Students open the nose of a small rocket-shaped quadcopter at every battery change by pulling one pin out sideways. Design the pin so that bare fingers can pull it and push it home.

Datum is the middle of the nose's tab, on the pin's line. The tab is 6.6 mm wide and sits in a notch of 7.2 in the body. All holes are 2.0 mm and in line. Inside the tab a rubber ring, 3.2 long with a 1 mm bore, has to grip the pin firmly but let it go at a pull of several newtons. The body is a round tube of 29.3 mm outer radius, and the pin's line is a chord 25.9 from its axis, so it leaves the surface 13.7 either side of the datum.

A hand may tug at the shut nose with 20 N, right at the pin. Dew, grass and grit. 300 a year.

One piece of bent wire can be both shank and handle. I use phosphor bronze, spring-hard, because it keeps its shape after many pulls and doesn't rust in wet grass.

The wire is 1.5 mm. That runs freely in the 2.0 mm holes, and the ring's 1 mm bore is stretched by half a millimetre, which gives the grip. The 20 N tug is shared by two sections of 1.77 mm², about 6 MPa in shear, so strength decides nothing here.

The straight shank is 29 mm long and ends 16.5 mm from the datum, so its tip shows 2.8 mm beyond the far side of the body: a glance tells that it is home. At the near side the wire turns 68 degrees outward and curls into an open loop that stands about 11 mm off the pin's line, where a fingertip can hook it. Both ends are chamfered by 0.5 mm, so the leading one finds hole after hole and the ring.

The model, in CadQuery:

```python
"""Latch pin. Spring bronze wire along y, pointed, with a finger loop that stands out from the fuselage."""

import math

import cadquery as cq

LATCH_WIRE, LATCH_REACH, LATCH_SHANK, LATCH_NECK, LATCH_TAIL = 1.5, 16.5, 29, 5.5, 3
LATCH_BEND_R, LATCH_KNEE, LATCH_LOOP = 2.6, 68, 188
LATCH_POINT = 0.5


def bend(heading, turn):
    """Step from start to end of a clockwise bend entered at the given heading."""
    chord = 2 * LATCH_BEND_R * math.sin(math.radians(turn / 2))
    angle = math.radians(heading - turn / 2)
    return (chord * math.cos(angle), chord * math.sin(angle))


shank = -90
neck = shank - LATCH_KNEE
tail = neck - LATCH_LOOP

path = (
    cq.Workplane("XY")
    .moveTo(0, LATCH_REACH)
    .lineTo(0, LATCH_REACH - LATCH_SHANK)
    .tangentArcPoint(bend(shank, LATCH_KNEE))
    .polarLine(LATCH_NECK, neck)
    .tangentArcPoint(bend(neck, LATCH_LOOP))
    .polarLine(LATCH_TAIL, tail)
)

pin = (
    cq.Workplane("XZ", origin=(0, LATCH_REACH, 0))
    .circle(LATCH_WIRE / 2)
    .sweep(path)
    .faces("%PLANE")
    .edges()
    .chamfer(LATCH_POINT)
)

result = pin
```
